Two rotors with tips at 78 m/s turn under the deck of a rough-grass mower, and stones they strike must not leave through the front. This part closes the front of the deck behind a rubber curtain. It meets the deck's flat underside, which is the datum. The deck's side skirts end in one plane just behind it; their outer faces are 904 mm apart and they reach 68 mm down. The blades' lower edge runs 55 mm below the datum, and the tips pass 30 mm behind that plane. Standing grass must still be able to enter from the front. Expect wet grass, grit and repeated impacts. It is wanted 300 times a year.

The guard has to cover the blades' whole height but let grass pass under it. At 58 mm it reaches 3 mm below the blades' lower edge, so there is no straight level path out from the blade. Making it as deep as the side skirts would press the incoming grass down by another 10 mm.

It is a plain strip, 904 mm long, that spans the full width over the skirts. Its rear face closes against their front ends, and its top is welded to the deck. That also braces the deck's front edge.

A 50 g stone at tip speed carries 0.5 x 0.05 x 78² = 152 J. I take 4 mm S235, which will dent rather than crack; whether it is enough is for the thrown-object test to show. It is laser-cut flat, and powder-coated with the deck.

The model, in build123d:

```python
"""Front guard, in front view: y is up, and the deck's underside, the datum, lies at y = DECK_Z - PLATE = 163. The rear face is z = 0."""

from build123d import *

PLATE = 3
WALL = 4
DECK_Z = 166
DECK_Y = 452
GUARD_Z = 105  # behind the front flaps steel reaches 3 below the cut, and the skirts 13 at the sides and rear


def block(xs, ys, zs, radius=0, mode=Mode.ADD):
    box = Solid.make_box(xs[1] - xs[0], ys[1] - ys[0], zs[1] - zs[0], Plane((xs[0], ys[0], zs[0])))
    add(box.fillet(radius, box.edges()) if radius else box, mode=mode)


with BuildPart() as part:
    block((-DECK_Y, DECK_Y), (GUARD_Z, DECK_Z - PLATE), (0, WALL))

result = part.part
```
